- Plate magazines are set down by hand on a deck. One of these at each corner leads a magazine into place and holds it sideways.
- Datum: on the deck, the point 0.3 mm outside both outer faces of a centred magazine; x and y point away from the magazine. This 0.3 mm is the play wanted.
- Magazine: anodised, outer corners notched 2 x 4.4 mm, then rounded 3 mm, 32 N when full. It may arrive 3 mm off.
- A magazine put on back to front stands 10.5 mm up on a pin and must still be held.
- Deck: 5 mm thick, 3.4 mm holes at (7, -4) and (-4, 7) mm. Its edge can be as near as 13.7 mm from the datum.
- Screw heads on the magazine begin 39.6 mm above the deck; one lower head begins 14.3 mm along a face from the datum.
- Wiped with 70% ethanol.
- 1,200 a year.

A magazine slides down these faces at every change, so they are acetal, which is slippery and softer than the anodised aluminium. They are milled from solid; a moulding this thick would sink and lose its straight faces.

The body is a 25 mm round with a quarter cut out for the magazine's corner. Its 12.5 mm radius stays 1.2 mm inside the deck's edge and 1.8 mm short of the lower screw head. The inside corner has a 4.2 mm radius, which an 8 mm cutter can make and which stays within the 4.4 mm notch at the magazine's corner.

At 35.5 mm high the guide ends 4 mm below the upper screw heads. Its top 5.2 mm lean back by 3 mm, to catch a magazine set down off centre. Below that, 30.3 mm are straight, so one standing 10.5 mm high still has 19.8 mm of guidance.

The two M3 threads lie symmetrically about the diagonal, so the same piece fits every corner by turning it. Above 23 mm the outside is trimmed to two flats.

CAD program (CadQuery, mm):

```python
"""Corner guide."""

from math import radians, sqrt, tan
import cadquery as cq

GUIDE_D = 25
GUIDE_H = 35.5
GUIDE_SHOULDER = 23
GUIDE_BEVEL = 1
GUIDE_FLAT = 9.5
GUIDE_LEAD = 3
GUIDE_R = 4.2
GUIDE_SCREWS = [(7, -4), (-4, 7)]


def seat(z, more):
    """Outline of the seat at height z, its rounded corner moved out by more."""
    mid = (GUIDE_R + more) / sqrt(2) - GUIDE_R
    return (
        cq.Workplane("XY", origin=(0, 0, z))
        .moveTo(-20, -20)
        .lineTo(more, -20)
        .lineTo(more, -GUIDE_R)
        .threePointArc((mid, mid), (-GUIDE_R, more))
        .lineTo(-20, more)
        .close()
        .val()
    )


def tapped(d, pitch, depth):
    """A tapped hole up from the origin that ends in the drill's point."""
    drill = d - pitch
    end = depth + 3 * pitch
    return (
        cq.Workplane("XZ")
        .polyline([
            (0, 0),
            (d / 2, 0),
            (d / 2, depth),
            (drill / 2, depth),
            (drill / 2, end),
            (0, end + 0.3 * drill),
        ])
        .close()
        .revolve(360, (0, 0), (0, 1))
    )


guide = (
    cq.Workplane("XY")
    .circle(GUIDE_D / 2)
    .extrude(GUIDE_SHOULDER)
    .faces(">Z")
    .edges()
    .chamfer(GUIDE_BEVEL)
)

post_h = GUIDE_H - GUIDE_SHOULDER
post = (
    cq.Workplane("XY", origin=(0, 0, GUIDE_SHOULDER))
    .circle(GUIDE_D / 2 - GUIDE_BEVEL)
    .extrude(post_h)
    .intersect(
        cq.Workplane("XY")
        .box(GUIDE_FLAT + 15, GUIDE_FLAT + 15, post_h, centered=False)
        .translate((-15, -15, GUIDE_SHOULDER))
    )
)
guide = guide.union(post)

lead = GUIDE_LEAD / tan(radians(30))
sections = [seat(0, 0), seat(GUIDE_H - lead, 0), seat(GUIDE_H, GUIDE_LEAD)]
guide = guide.cut(cq.Workplane(obj=cq.Solid.makeLoft(sections, True)))

for x, y in GUIDE_SCREWS:
    guide = guide.cut(tapped(3, 0.5, 9).translate((x, y, 0)))

result = guide
```
